Heart of a slip clutch on a toy car's rear axle: it turns the axle, and lets the gear on it ride over at about 0.11 N m. It must slide along the axle, so that the gearbox can find its own place.

- Heights along the axle, from the outer face of the gearbox floor.
- Axle: 3 mm round below 9.8; hexagon, 3.4 mm over flats, from 10.8 to 22.3; 4 mm round beyond.
- Case: thrust face at 2.05, with a 6.2 mm ring round it up to 4.5.
- A neighbouring wheel's teeth pass 3.2 mm from the axis, from 6.7 to 9.7.
- Nylon gear: 7.1 mm bore, 11.65 to 14.4; twelve radial 45 degree grooves, 0.75 deep, radius 4.5 to 7.3, in a 15.6 mm recess open below.
- Collar (acetal): 6.2 mm bore, 20.2 to 22.2; it holds a 10 N spring down on the gear.
- 100,000 a year, greased.

The passing wheel decides the lower half: the sleeve there is 5.8 mm across at most and clears its teeth by 0.3 mm. Above it a flange 14.4 mm wide and 1.2 thick sits in the gear's recess and carries twelve dogs, 0.7 high with 45 degree flanks. At their mean radius of 5.9 mm the 10 N spring gives 0.06 N m before friction. By the top of the dogs it has risen to 12 N, which gives 0.07, and on these flanks a friction coefficient of 0.2 multiplies that by 1.5, to 0.11.

The bore follows the axle's steps: 3.1 mm round, then a hexagon of 3.44 over flats that runs out between 16 and 17, then 4.2 mm round. A good 5 mm of hexagon is engaged, and the hub stays free to slide.

The gear turns on a 7 mm seat. At 20.2 a shoulder stops the collar, so the spring's length needs no setting. Above it a band 1 mm long stands 0.2 mm proud a side and melts into the collar by ultrasound.

I mould it in acetal, to run against the nylon gear. Two core pins meet in the bore.

CAD program (FreeCAD, mm):

```python
"""Clutch hub. It slides on the axle's hexagon, and carries dogs, gear, spring and collar."""

import FreeCAD as App
import Part
from FreeCAD import Vector
from math import cos, radians, sin, tan

RIB = 1.2
DRAFT = 1.0
FINE_DRAFT = 0.6  # ribs, bores and seats
LEAD_IN = 0.3
AXLE_D = 3
FREE_BORE = 4.2
AXLE_FLATS = 3.4
GEAR_PLAY = 0.1
AXLE_WHEEL = (10.4, 14.4)
CLUTCH_HUB, CLUTCH_HEX, CLUTCH_SLEEVE_R, CLUTCH_SEAT_R, CLUTCH_SPIGOT_R = (2.2, 21.9), (9, 16), 2.9, 3.5, 3.1
CLUTCH_R, CLUTCH_FACE = 7.2, AXLE_WHEEL[0] + RIB
DOGS, DOG_R, DOG_HEIGHT, DOG_LAND = 12, (4.7, 7.1), 0.7, 0.4  # with flanks of 45 degrees
CLUTCH_COLLAR = (20.2, 22.2)
WELD_SHEAR, WELD_DEPTH = 0.2, 1  # the band on the spigot that melts into the collar's bore: its interference a side, and its length


def lean(height, angle=DRAFT):
    return abs(height) * tan(radians(angle))


def turned(profile):
    points = [Vector(r, 0, z) for r, z in profile]
    face = Part.Face(Part.makePolygon(points + points[:1]))
    return face.revolve(Vector(0, 0, 0), Vector(0, 0, 1), 360)


def dog(play):
    """One radial tooth of the clutch; with play at its top and ends, the groove that it rests in."""
    land, top = DOG_LAND / 2 - play, CLUTCH_FACE + DOG_HEIGHT + play
    foot = land + DOG_HEIGHT + play + 0.1
    profile = [(-foot, CLUTCH_FACE - 0.1), (foot, CLUTCH_FACE - 0.1), (land, top), (-land, top)]
    points = [Vector(DOG_R[0] - 2 * play, y, z) for y, z in profile]
    face = Part.Face(Part.makePolygon(points + points[:1]))
    return face.extrude(Vector(DOG_R[1] - DOG_R[0] + 4 * play, 0, 0))


def hexagon(apothem, z):
    radius = apothem / cos(radians(30))
    points = [Vector(radius * cos(radians(60 * i)), radius * sin(radians(60 * i)), z) for i in range(6)]
    return Part.makePolygon(points + points[:1])


(start, end), shank, clear = CLUTCH_HUB, (AXLE_D + GEAR_PLAY) / 2, FREE_BORE / 2
sleeve = CLUTCH_SLEEVE_R - lean(AXLE_WHEEL[0] - start, FINE_DRAFT)
mouth = clear + lean(end - CLUTCH_HEX[1] - 1, FINE_DRAFT)
bore = [(mouth + 0.2, end), (mouth, end - 0.2), (clear, CLUTCH_HEX[1] + 1), (shank, CLUTCH_HEX[1]), (shank, start)]
flange = [(CLUTCH_SLEEVE_R, AXLE_WHEEL[0]), (CLUTCH_R, AXLE_WHEEL[0]), (CLUTCH_R, CLUTCH_FACE), (CLUTCH_SEAT_R, CLUTCH_FACE)]
shoulder = (CLUTCH_SEAT_R - lean(CLUTCH_COLLAR[0] - CLUTCH_FACE, FINE_DRAFT), CLUTCH_COLLAR[0])
band, step = CLUTCH_SPIGOT_R + WELD_SHEAR, CLUTCH_COLLAR[0] + WELD_DEPTH
spigot = [(band, CLUTCH_COLLAR[0]), (band, step), (CLUTCH_SPIGOT_R, step + WELD_SHEAR), (CLUTCH_SPIGOT_R, end)]

hub = turned([*bore, (sleeve - LEAD_IN, start), (sleeve, start + LEAD_IN), *flange, shoulder, *spigot])
tooth = dog(0)
hub = hub.multiFuse([tooth.rotated(Vector(0, 0, 0), Vector(0, 0, 1), 360 / DOGS * i) for i in range(DOGS)])
hub = hub.removeSplitter()

flat, hex_top = AXLE_FLATS / 2 + 0.02, CLUTCH_HEX[1] + 1
socket = Part.makeLoft(
    [hexagon(flat, CLUTCH_HEX[0]), hexagon(flat + lean(hex_top - CLUTCH_HEX[0], FINE_DRAFT), hex_top)], True, True
)
hub = hub.cut(socket)

result = hub
Part.show(result)
```
